- One link of a small robot's track; 139 close each loop, 139,000 links a year.
- Datum: track's middle plane and the line of the hinge pins. Pitch 8.4 mm.
- Pins: 1.5 x 40 mm stainless, knurled to 1.65 mm for 4 mm under the head. They must stay in, yet let the links turn 22.5°.
- Sprocket: two toothed plates, 14 to 16 mm each side of the middle. Their seats, of 2.05 mm radius, push at the pin line.
- Wheels: disc pairs of 46 mm, 8 to 10 mm each side of the middle, running 0.8 mm above the pins. Between the discs 8 mm of depth is free for guiding.
- Floor 6.2 mm below the pins.
- Pull 102 N; wheel load up to 125 N.
- Concrete, carpet, dry soil; no lubrication.
- Width 50 mm at most.

Unlubricated hinges at 139,000 a year point to moulded acetal, which slides well on steel. The mould parts on the pins' plane, and side cores form the bores.

Three knuckles turn on the pin in 1.7 mm bores. The link's other row has bores of 1.55 mm, so only the knurl bites, in one outer knuckle. The free knuckles total 11.8 mm, so 102 N presses on the pin with about 6 MPa. I set the free bore in by 0.1 mm, its play, so that a taut track keeps its pitch.

Round barrels of 3.8 mm cross the tooth lanes on the pin line for the sprocket to push. The lanes are 3.6 mm wide, and the grouser bridges them underneath. Under the wheels the shoe reaches closer to the pins, leaving gaps of only 2.2 mm between links.

Two tapered horns, 5.5 mm high, run between the discs with 0.4 mm to spare at the root. Below, a full-width grouser grips forward and two ribs resist side slip.

The model, in CadQuery:

```python
"""Track link. X across; the free pin on the X axis, the tight one a pitch along Y; the wheels run on the +Z side."""

import cadquery as cq

LINK_PITCH = 8.4
TRACK_W = 45
KNUCKLE_R, KNUCKLE_GAP = 1.9, 0.3
RUN_H = 0.8  # the face that the wheels run on, above the pins
SHOE_T = 2.3
GROUSER_H = 6.2  # below the pins
GROUSER_W, GROUSER_BEVEL, TREAD_DRAFT = 3, 1.5, 4
RIB_X, RIB_W, RIB_H, RIB_FROM = 11.9, 1.9, 4.4, -0.6
STUD_X, STUD_W, STUD_H = 5.5, 3, 3.2
FREE_KNUCKLES = [(-13.2, -10.7), (-3.4, 3.4), (10.7, 13.2)]  # turn on the pin
TIGHT_KNUCKLES = [(-20, -16.8), (-7.4, -3.7), (3.7, 7.4), (16.8, 20)]  # carry the pin
BARRELS = [(-16.8, -13.5), (13.5, 16.8)]  # the outer knuckles run on into the tooth lanes, and the teeth push on them
WHEEL_LANE_W, LANE_GAP = 2.6, 1.1  # there the shoe comes close to the pins, so that the wheels run smoothly
TOOTH_LANE_W, TOOTH_LANE_DEEP, TOOTH_LANE_R = 3.6, 3.5, 0.6
MUD_WINDOW_W = 4.8
HORN_X, HORN_H, HORN_ROOT, HORN_TIP = 6.1, 5.5, (3, 3.6), (1.6, 1.6)
PIN_D = 1.5
PIN_FREE_D, PIN_TIGHT_D, PIN_LEAD_IN = 1.7, 1.55, 0.25
PIN_HOLES = [((PIN_FREE_D - PIN_D) / 2, PIN_FREE_D, FREE_KNUCKLES[-1][1]), (LINK_PITCH, PIN_TIGHT_D, TIGHT_KNUCKLES[-1][1])]
SHOE_FROM = KNUCKLE_R + KNUCKLE_GAP
SHOE_TO = LINK_PITCH - SHOE_FROM
DISC_T = 2
WHEEL_POST_L = 16
WHEEL_W = WHEEL_POST_L + 2 * DISC_T
SPROCKET_POST_L = 28
SPROCKET_W = SPROCKET_POST_L + 2 * DISC_T
SIDES = (-1, 1)  # left, right


def tooth_lane(side):
    """Room for the sprocket's teeth, from barrel to barrel; the grouser bridges it."""
    return (
        cq.Workplane("XY", origin=(side * (SPROCKET_W - DISC_T) / 2, LINK_PITCH / 2, -TOOTH_LANE_DEEP))
        .box(TOOTH_LANE_W, LINK_PITCH, GROUSER_H, centered=(True, True, False))
        .faces("<Z")
        .edges("|Y")
        .fillet(TOOTH_LANE_R)
    )


def grouser():
    return (
        cq.Workplane("XY", origin=(0, SHOE_FROM + GROUSER_W / 2, 0))
        .rect(TRACK_W, GROUSER_W)
        .extrude(-GROUSER_H, taper=TREAD_DRAFT)
        .faces("<Z")
        .edges("|Y")
        .chamfer(GROUSER_BEVEL)
    )


def pin_bore(y, d, mouth, reach):
    """One hinge's bore, out to that reach on both sides, with a lead-in at its mouths."""
    half = [(reach, y), (reach, y + d / 2 + PIN_LEAD_IN), (mouth, y + d / 2 + PIN_LEAD_IN), (mouth - PIN_LEAD_IN, y + d / 2)]
    other_half = [(-px, py) for px, py in reversed(half)]
    return cq.Workplane("XY").polyline(half + other_half).close().revolve(360, (0, y, 0), (1, y, 0))


middle = LINK_PITCH / 2

# shoe
shoe_plane = cq.Workplane("XY", origin=(0, middle, RUN_H - SHOE_T))
link = shoe_plane.box(TRACK_W, SHOE_TO - SHOE_FROM, SHOE_T, centered=(True, True, False))
link = link.union(
    shoe_plane.pushPoints([(s * (WHEEL_W - DISC_T) / 2, 0) for s in SIDES])
    .box(WHEEL_LANE_W, LINK_PITCH - 2 * LANE_GAP, SHOE_T, centered=(True, True, False))
)

for spans, y in ((FREE_KNUCKLES, 0), (TIGHT_KNUCKLES, LINK_PITCH)):
    for x0, x1 in spans:
        knuckle = (
            cq.Workplane("YZ", origin=(x0, 0, 0))
            .moveTo(y, 0)
            .circle(KNUCKLE_R)
            .extrude(x1 - x0)
            .moveTo((y + middle) / 2, RUN_H - SHOE_T / 2)
            .rect(middle, SHOE_T)
            .extrude(x1 - x0)
        )
        link = link.union(knuckle)

link = link.union(grouser())

for x, w, h, y0 in ((RIB_X, RIB_W, RIB_H, RIB_FROM), (STUD_X, STUD_W, STUD_H, SHOE_FROM + GROUSER_W / 2)):  # ribs against side slip, tread studs
    for s in SIDES:
        link = link.union(
            cq.Workplane("XY", origin=(s * x, (y0 + SHOE_TO) / 2, 0))
            .rect(w, SHOE_TO - y0)
            .extrude(-h, taper=TREAD_DRAFT)
        )

for s in SIDES:  # guide horns
    link = link.union(
        cq.Workplane("XY", origin=(s * HORN_X, middle, RUN_H))
        .rect(*HORN_ROOT)
        .workplane(offset=HORN_H)
        .rect(*HORN_TIP)
        .loft()
    )

for s in SIDES:
    link = link.cut(tooth_lane(s))

for x0, x1 in BARRELS:
    link = link.union(cq.Workplane("YZ", origin=(x0, LINK_PITCH, 0)).circle(KNUCKLE_R).extrude(x1 - x0))

link = link.cut(
    cq.Workplane("XY", origin=(0, SHOE_FROM + GROUSER_W, 0))
    .box(MUD_WINDOW_W, middle, GROUSER_H, centered=(True, False, True))
)

for hole in PIN_HOLES:
    link = link.cut(pin_bore(*hole, TRACK_W / 2))

result = link
```
